First link of a wafer robot's arm, housing the belt to the elbow. Datum: shoulder axis at the link's underside; x toward the elbow.

- Shoulder hub from below: 60 mm across, face at z = 1, six M4 threads on a 49 mm circle from 0°, 3 mm dowel at 30°. A 28.5 mm neck passes up to a pulley 92 mm wide, z 14.5 to 26. The hub's upper bearing ends flush with its face: the link must hold down the outer ring, 37 mm across, and clear the inner one, 28.8 mm across.
- Elbow pin inside at x = 180: 42 mm foot at z = 4, three M4 threads on a 31 mm circle, dowel at 60°.
- Belt idler: foot at z = 5, M4 screw at (73, 17.6).
- Circuit board: M3 screws at (90, −9) and (126, −9).
- A fixed 6 mm pin, radius 44, reaches z = 2.5. It passes from 56° to 165° and must stop the link within 3° beyond.
- The forearm passes at z = 42. The top closes with a thin cover.
- Load: 12 N m. 12 a year.

The belt wants a closed trough, so the link is a tub milled from a 6061-T6 block: 5 mm floor, 6 mm walls, 35 mm high. That leaves 7 mm under the forearm for cover and screw heads. The ends have radii of 54 and 38 mm; at the shoulder the inside radius is 48, 2 mm more than the pulley's.

At the narrow end the section has I of about 84,000 mm⁴. Even the full 12 N m bends 180 mm of it by only 12,000 × 180 / (69,000 × 84,000) = 0.4 mrad.

Recesses 1 mm deep centre the hub from below and the pin's foot from inside, and dowel holes fix their angles. The 33 mm hole at the shoulder lets the neck through and leaves a rim of 2 mm over the bearing's outer ring. The pin's screws are countersunk from below. Eight M3 threads for the cover run along the middle of the wall.

A curved groove in the underside, 7 mm wide and 3 mm deep, lets the stop pin pass; its ends, which the pin meets 2.7° beyond the swing, are the stops. All features open up or down, so two set-ups suffice.

CAD program (CadQuery, mm):

```python
"""Upper arm."""

from math import asin, cos, radians, sin
import cadquery as cq


def ring_of(diameter, count, start=0.0, centre=(0, 0)):
    turns = [radians(start + 360 * k / count) for k in range(count)]
    return [(centre[0] + diameter / 2 * cos(t), centre[1] + diameter / 2 * sin(t)) for t in turns]


def shifted(points, by):
    return [(x + by[0], y + by[1]) for x, y in points]


PITCH = {2.5: 0.45, 3: 0.5, 4: 0.7, 5: 0.8, 6: 1, 8: 1.25, 12: 1.75}  # ISO coarse threads
CLEAR = {2.5: 2.9, 3: 3.4, 4: 4.5, 5: 5.5, 6: 6.6, 8: 9}
DOWEL = 3
FOLDED, STRETCHED = 124, 15  # the upper arm's angle from the line of reach
LINK = 180
LINK_HIGH = 35
LINK_FLOOR = 5
LINK_WALL = 6
SHOULDER_END = 54
LINK_END = 38
SHOULDER_HUB, SHOULDER_HUB_SCREWS = 60, ring_of(49, 6, 0)
PIN_FOOT = 42
PIN_FOOT_SCREWS = ring_of(31, 3, 0)
SHOULDER_HUB_DOWEL = ring_of(49, 1, 30)[0]
PIN_FOOT_DOWEL = ring_of(31, 1, 60)[0]
IDLER = (70, 17.6)
IDLER_THROW = 3
VACUUM_BOARD_AT = (108, -9)
VACUUM_BOARD_HOLES = ((-18, 0), (18, 0))
STOP_PIN, STOP_PIN_RADIUS, STOP_PIN_AT = 6, 44, 180


def tap(part, plane, points, m, depth):
    """A blind thread, with the tap drill three pitches deeper."""
    part = part.copyWorkplane(plane).pushPoints(points).hole(m, depth)
    core = round(m - PITCH[m] + 0.001, 1)
    return part.copyWorkplane(plane).pushPoints(points).hole(core, depth + 3 * PITCH[m])


def countersink(part, plane, points, m):
    """For ISO 10642 heads."""
    return part.copyWorkplane(plane).pushPoints(points).cskHole(CLEAR[m], 2.24 * m, 90)


def link_outline(inset, z0, z1):
    r0, r1 = SHOULDER_END - inset, LINK_END - inset
    lean = asin((r0 - r1) / LINK)
    x0, y0 = r0 * sin(lean), r0 * cos(lean)
    x1, y1 = LINK + r1 * sin(lean), r1 * cos(lean)
    return (
        cq.Workplane("XY", origin=(0, 0, z0))
        .moveTo(x0, -y0)
        .lineTo(x1, -y1)
        .threePointArc((LINK + r1, 0), (x1, y1))
        .lineTo(x0, y0)
        .threePointArc((-r0, 0), (x0, -y0))
        .close()
        .extrude(z1 - z0)
    )


def link_screws():
    """Along the middle of the wall."""
    lean = asin((SHOULDER_END - LINK_END) / LINK)
    r0, r1 = SHOULDER_END - LINK_WALL / 2, LINK_END - LINK_WALL / 2
    sides = [
        (f * LINK + (r0 + f * (r1 - r0)) * sin(lean), side * (r0 + f * (r1 - r0)) * cos(lean))
        for f in (0.1, 0.45, 0.8)
        for side in (-1, 1)
    ]
    return [(-r0, 0), *sides, (LINK + r1, 0)]


def stop_groove():
    """The stop pin's groove, 2 degrees past each end of the swing."""
    start, end = STOP_PIN_AT - FOLDED - 2, STOP_PIN_AT - STRETCHED + 2
    inner = STOP_PIN_RADIUS - (STOP_PIN + 1) / 2
    outer = STOP_PIN_RADIUS + (STOP_PIN + 1) / 2

    def at(radius, angle):
        return radius * cos(radians(angle)), radius * sin(radians(angle))

    middle = (start + end) / 2
    return (
        cq.Workplane("XY")
        .moveTo(*at(outer, start))
        .threePointArc(at(outer, middle), at(outer, end))
        .tangentArcPoint(at(inner, end), relative=False)
        .threePointArc(at(inner, middle), at(inner, start))
        .tangentArcPoint(at(outer, start), relative=False)
        .close()
        .extrude(3)
    )


top = cq.Workplane("XY", origin=(0, 0, LINK_HIGH))
floor = cq.Workplane("XY", origin=(0, 0, LINK_FLOOR))
under = cq.Workplane(cq.Plane((0, 0, 0), (1, 0, 0), (0, 0, -1)))  # seen from below; y runs the other way on it

link = link_outline(0, 0, LINK_HIGH).cut(link_outline(LINK_WALL, LINK_FLOOR, LINK_HIGH))
link = tap(link, top, link_screws(), 3, 7)

# shoulder hub
link = link.copyWorkplane(under).pushPoints([(0, 0)]).hole(SHOULDER_HUB + 0.04, 1)
link = link.copyWorkplane(floor).pushPoints([(0, 0)]).hole(33, LINK_FLOOR)
link = link.copyWorkplane(floor).pushPoints(SHOULDER_HUB_SCREWS).hole(CLEAR[4], LINK_FLOOR)

# pin foot
link = link.copyWorkplane(floor).pushPoints([(LINK, 0)]).hole(PIN_FOOT + 0.04, 1)
link = countersink(link, under, [(LINK + x, -y) for x, y in PIN_FOOT_SCREWS], 4)

# dowels, idler and vacuum board
dowels = [SHOULDER_HUB_DOWEL, *shifted([PIN_FOOT_DOWEL], (LINK, 0))]
link = link.copyWorkplane(floor).pushPoints(dowels).hole(DOWEL, LINK_FLOOR)
link = link.copyWorkplane(floor).pushPoints(shifted([IDLER], (IDLER_THROW, 0))).hole(4, LINK_FLOOR)
link = link.copyWorkplane(floor).pushPoints(shifted(VACUUM_BOARD_HOLES, VACUUM_BOARD_AT)).hole(3, LINK_FLOOR)

result = link.cut(stop_groove())
```
